All lines to a robot enter through one removable panel at the rear of its base. It closes an opening 152 mm wide and 96 high in a flat iron face of about 200 x 145 mm. Six M5 threads surround the opening, at 86 mm to either side of its centre and at heights of -52, 0 and +52.

The panel carries two rectangular connectors with side levers. One needs a cut-out of 82 x 35 mm and M4 screws on 103 x 32; the other 65 x 35 and 83 x 32. Each is 57 mm wide over its levers. A union for 6 mm air hose (M14 thread, 17 mm hexagon) and an M5 earth screw go there too. Gloved fingers work the levers, and plugs are tugged by their cables. The hall is dusty. 300 a year.

The levers decide the layout. I stand both connectors upright, 46 mm to either side of the centre. That leaves 92 - 57 = 35 mm between levers, enough for fingers. The air union goes low in that gap and the earth screw high.

The sheet is S235, 186 x 122 x 6 mm, which covers the opening and all six screws. Six millimetres is there for the threads: the connectors' M4 screws bite straight into the plate, with no nuts behind, where the longer connector's screws land over the iron rim. An M4 x 10 through a 4.5 mm flange goes 5.5 mm deep and doesn't touch the iron.

Laser cutting makes the outline, both cut-outs and the union's 14.2 mm hole without tooling. The small holes are drilled and tapped in a jig. Zinc plating protects the plate, and the earth contact stays metallic.

The model, in FreeCAD:

```python
"""Connector plate."""

import FreeCAD as App
import Part
from FreeCAD import Vector

CLEAR = {3: 3.4, 4: 4.5, 5: 5.5, 6: 6.6, 8: 9, 10: 11, 12: 13.5, 16: 17.5}


def corners(a, b):
    return [Vector(i * a / 2, j * b / 2, 0) for i, j in ((1, 1), (-1, 1), (-1, -1), (1, -1))]


def rounded_block(centre, length, width, r):
    """A block as thick as the panel, with rounded upright edges."""
    block = Part.makeBox(length, width, PANEL_T, centre - Vector(length / 2, width / 2, 0))
    upright = [e for e in block.Edges if e.BoundBox.ZLength > PANEL_T / 2]
    return block.makeFillet(r, upright)


def holes(at, d):
    """Round holes through the panel."""
    return [Part.makeCylinder(d / 2, PANEL_T, p) for p in at]


PANEL_HOLES = [Vector(i * 86, j * 52, 0) for i in (-1, 1) for j in (-1, 0, 1)]
PANEL_WIDE, PANEL_HIGH, PANEL_T = 186, 122, 6
SOCKETS, SOCKET_CUT, SOCKET_ACROSS = [Vector(s * 46, 0, 0) for s in (1, -1)], 35, 32
SOCKET_SIZES = [(82, 103), (65, 83)]  # length of the cut-out and pitch of the screws: rectangular connectors, sizes 16B and 10B
AIR_INLET = Vector(0, -36, 0)
EARTH = Vector(0, 32, 0)
GLAND_HOLE = 14.2
PANEL_SOCKET_THREADS = holes([p + q for p, (_, pitch) in zip(SOCKETS, SOCKET_SIZES) for q in corners(SOCKET_ACROSS, pitch)], 4)
PANEL_SCREW_HOLES = holes(PANEL_HOLES, CLEAR[5])
PANEL_EARTH_THREAD = holes([EARTH], 5)

plate = rounded_block(Vector(0, 0, 0), PANEL_WIDE, PANEL_HIGH, 6)
cuts = [rounded_block(place, SOCKET_CUT, length, 2) for place, (length, _) in zip(SOCKETS, SOCKET_SIZES)]
cuts += holes([AIR_INLET], GLAND_HOLE)
cuts += PANEL_SCREW_HOLES + PANEL_SOCKET_THREADS + PANEL_EARTH_THREAD
plate = plate.cut(cuts)

result = plate
Part.show(result)
```
